A mobile robot's lower box is open at the back. This panel closes it, flush with the rear edge, and holds the controls; it must come off with them. Positions are seen from behind, from the centre line and the floor sheet's upper face.

- Opening: 486 mm wide, 133 mm high up to the lid. Two lips under the lid, 2 mm thick, leave 442 mm between them.
- M4 screws come up through the floor and down through the lid, 70 and 190 mm to each side, 13 mm in from the rear face.
- All controls are centred 96 mm up. Main switch 85 mm right: 12 mm neck, four M4 on a 48 mm square. Charge socket 190 mm right: 23.7 mm body, two M3 screws, one 9.5 mm left and 12 mm up, the other opposite. Fuse holders, 14 mm: 40 and 80 mm left, 150 mm right.
- Hand loads only; dry rooms; 200 a year.

Screws arrive from above and below, so the panel needs a flange at each edge. It is one 2 mm sheet of 5052, cut by laser and folded to a shallow U, with flanges 20 mm deep. Each flange has four holes for press-in M4 nuts, since nobody can hold a loose nut inside a closed box.

The flanges are 438 mm wide and pass between the lips. The face is wider, 485 mm, and fills the opening with 0.5 mm of play a side. Small reliefs part the face's ends from the folds.

Round holes are 0.3 mm over the controls' bodies, and the coat takes some of that. The switch's screws pass through 4.5 mm holes, the socket's through 3.2 mm. Nothing is welded, so the panel comes away with its controls once their leads are disconnected.

The model, in CadQuery:

```python
"""Rear panel.

x is left, y to the rear, z up; the floor sheet's upper face lies on z = 86, the panel's rear face on y = 424.
"""

import cadquery as cq

SIDES = (1, -1)  # left, right
CLEAR = {3: 3.4, 4: 4.5, 5: 5.5, 6: 6.6, 8: 9}
CLINCH = {3: (4.2, 6.3, 1.5), 4: (5.4, 7.9, 2), 5: (6.4, 8.7, 2)}  # hole, body and height of a self-clinching nut
SHEET = 2
HALF_W = 245
FLOOR_Z, TOP_Z = 84, 221
INSIDE_Z, LIP_Z = FLOOR_Z + SHEET, TOP_Z - SHEET
LIP_W = 24
REAR_Y = 424
PANEL_FLANGE, PANEL_PLAY = 20, 0.5  # rear panel
PANEL_SCREWS = [(s * x, REAR_Y - 13) for s in SIDES for x in (70, 190)]  # through the floor and through the lid
PANEL_Z = 182  # height of the controls on the rear panel
SWITCH_X, SOCKET_X = -85, -190
FUSE_X = {"Main fuse": 40, "Converter fuse": 80, "Charge fuse": -150}  # changed from outside
SWITCH_D, SOCKET_D, FUSE_D = 12, 23.7, 14
SOCKET_SCREWS = [(s * 9.5, -s * 12) for s in SIDES]  # XLR socket with a D-size flange
SWITCH_SCREWS = [(i * 24, j * 24) for i in SIDES for j in SIDES]  # rotary cam switch with a 64 mm plate

front, between_lips = REAR_Y - PANEL_FLANGE, 2 * (HALF_W - LIP_W)
rear = cq.Workplane("XZ", origin=(0, REAR_Y, 0))

channel = (
    cq.Workplane("YZ")
    .polyline([
        (front, INSIDE_Z),
        (REAR_Y, INSIDE_Z),
        (REAR_Y, LIP_Z),
        (front, LIP_Z),
        (front, LIP_Z - SHEET),
        (REAR_Y - SHEET, LIP_Z - SHEET),
        (REAR_Y - SHEET, INSIDE_Z + SHEET),
        (front, INSIDE_Z + SHEET),
    ])
    .close()
    .extrude(between_lips / 2 - SHEET, both=True)
    .edges("|X and >>Y[-2]").fillet(SHEET)
    .edges("|X and >Y").fillet(2 * SHEET)
)

# reliefs beside the folds
reliefs = rear.pushPoints([(0, INSIDE_Z), (0, LIP_Z)]).rect(between_lips, 6 * SHEET).extrude(SHEET)
plate = (
    rear.pushPoints([(0, (FLOOR_Z + LIP_Z) / 2)])
    .rect(2 * (HALF_W - SHEET - PANEL_PLAY), LIP_Z - FLOOR_Z - 2 * (SHEET + PANEL_PLAY))
    .extrude(SHEET)
    .edges("|Y").fillet(SHEET)
    .cut(reliefs)
)

controls = (
    rear.pushPoints([(SWITCH_X, PANEL_Z)]).circle(SWITCH_D / 2 + 0.15)
    .pushPoints([(SOCKET_X, PANEL_Z)]).circle(SOCKET_D / 2 + 0.15)
    .pushPoints([(x, PANEL_Z) for x in FUSE_X.values()]).circle(FUSE_D / 2 + 0.15)
    .pushPoints([(SOCKET_X - x, PANEL_Z + z) for x, z in SOCKET_SCREWS]).circle(3.2 / 2)
    .pushPoints([(SWITCH_X + x, PANEL_Z + z) for x, z in SWITCH_SCREWS]).circle(CLEAR[4] / 2)
    .extrude(SHEET)
)
nuts = cq.Workplane("XY").pushPoints(PANEL_SCREWS).circle(CLINCH[4][0] / 2).extrude(TOP_Z)

result = channel.union(plate).cut(controls).cut(nuts)
```
